Side covers are wanted for a lift carriage, to keep dust and fingers away from its rail blocks. One goes on each side, so 120 a year.

Distances count from the column's front face. The carriage plate lies 57 to 77 mm in front of it, is 420 mm tall and 300 mm wide. Its side edges have M5 threads at 45, 210 and 375 mm from the lower end, 67 mm in front of the column. The blocks behind the plate reach out to 135 mm from its middle. The column is 300 mm wide too, and its corners are rounded by 16 mm.

Above and below, bellows 304 mm wide continue the carriage's outline, and the covers should lie flush with them. The carriage runs up and down at 490 mm/s and the covers must never rub on the column. They carry nothing but an occasional knock.

With no load to carry, a flat sheet is enough. DC01 of 2 mm on each side of the 300 mm plate makes 304 mm, level with the bellows.

Each sheet is 420 mm tall, like the carriage, and 80 mm deep. Its front edge lines up with the plate's front at 77 mm, so its back edge reaches 3 mm past the plane of the column's face. A sheet 74 mm deep, which stops 3 mm before that plane, would run free, but it would leave too wide a slot for fingers. The column's corner is rounded away there, so √(19² + 16²) − 16 = 8.8 mm would stay open, with the blocks about 21 mm behind; ISO 13857 asks for 80 mm behind such a slot. With 80 mm of depth the slot is √(13² + 16²) − 16 = 4.6 mm, for which 10 mm are enough, and the blocks begin about 26 mm behind. The same 4.6 mm keep the sheet from rubbing on the column.

Three 5.5 mm holes, 10 mm from the front edge, match the threads in the plate. The hole pattern is symmetrical about the middle, so one piece fits both sides.

It is laser-cut with 3 mm corners. The outer edges can be touched, so they are broken by 0.3 mm; the shop does this by brushing.

CAD program (build123d, mm):

```python
"""Carriage cheek, lying flat: x runs along its height from the middle, its front edge is at y = 0, and z = 0 lies against the carriage plate."""

from build123d import *

CLEAR = {4: 4.5, 5: 5.5, 6: 6.6, 8: 9.0, 10: 11.0, 12: 13.5, 16: 18.0}
EDGE_BREAK = 0.3
CENTRE = [(0, 0)]
SHEET_T = 2
CARRIAGE_H = 420
CARRIAGE_T = 20
CHEEK_W, CHEEK_SCREWS = 80, (45, 210, 375)  # reaches 3 past the column's face, to keep fingers out at its rounded corner


def boss(d, z0, z1, at=CENTRE, on=Plane.XY, mode=Mode.ADD):
    with Locations(*[on.location * Pos(x, y, (z0 + z1) / 2) for x, y in at]):
        Cylinder(d / 2, abs(z1 - z0), mode=mode)


def holes(d, z0, z1, at=CENTRE, on=Plane.XY):
    boss(d, z0, z1, at, on, Mode.SUBTRACT)


with BuildPart() as p:
    with BuildSketch():
        RectangleRounded(CARRIAGE_H, CHEEK_W, 3, align=(Align.CENTER, Align.MAX))
    extrude(amount=SHEET_T)
    chamfer(p.edges().filter_by(Plane.XY), EDGE_BREAK)
    holes(CLEAR[5], 0, SHEET_T, [(x - CARRIAGE_H / 2, -CARRIAGE_T / 2) for x in CHEEK_SCREWS])

result = p.part
```
